On top of the lifting carriage of a water-jet positioner there is to be one spare fixing point, for whatever light item a user may want to add. As delivered it holds only its own M8 nut and carries no load.

- It stands on the upper edge of an aluminium plate 12 mm thick, in an M6 thread 12 mm deep.
- It offers an upright M8 thread, with the nut's seat at least 15 mm above the edge so that a spanner can turn round it.
- A hexagon bolt, M6, stands 26 mm to one side.
- At the top of the lift it passes a tie bar whose end is 39 mm from its axis.
- Spray and grit; it must not rust fast in its thread.
- 40 a year.

With no load to carry, the plate and the nut set the sizes. The body is 12 mm in diameter, as wide as the plate's edge, so it seats on the full thickness without overhanging. It is 18 mm tall, which lifts the M8 nut clear of the plate. The nut's corners reach 7.5 mm from the axis, far from both the neighbouring bolt and the tie bar.

Below is an M6 thread, ending 10 mm under the shoulder and so clear of the bottom of the 12 mm hole. Above is 12 mm of M8 thread. Each thread runs out into a 2 mm neck, 4.4 and 6 mm in diameter, so that shoulder and nut both seat flat.

The length of the M8 thread comes from what is to be fixed. The upper end stands 14 mm above the body and the nut takes 6.8 mm, which leaves 7.2 mm for whatever is added, enough for a foot of 5 mm and a washer of 1.6 mm. With 6 mm of thread only 1.2 mm would be left.

The post is turned from stainless 303 and threaded at both ends. It needs no coating that would clog the threads.

A plain round body would give a spanner no hold: the post couldn't be tightened properly in the plate, and undoing the nut could unscrew it. So the body has two milled flats, 10 mm across, from 5 to 12 mm above the plate's edge.

The model, in CadQuery:

```python
"""Wing post."""

import cadquery as cq

post = (
    cq.Workplane("XY")
    .circle(6).extrude(18)
    .faces(">Z").edges().chamfer(0.5)
    .faces(">Z").workplane().circle(3).extrude(2)
    .faces(">Z").workplane().circle(4).extrude(12)
    .faces(">Z").edges().chamfer(0.8)
    .faces("<Z").workplane().circle(2.2).extrude(2)
    .faces("<Z").workplane().circle(3).extrude(8)
    .faces("<Z").edges().chamfer(0.7)
)

# flats for a 10 mm spanner
flats = (
    cq.Workplane("XY", origin=(0, 0, 8.5))
    .pushPoints([(-6, 0), (6, 0)])
    .box(2, 14, 7)
)

result = post.cut(flats)
```
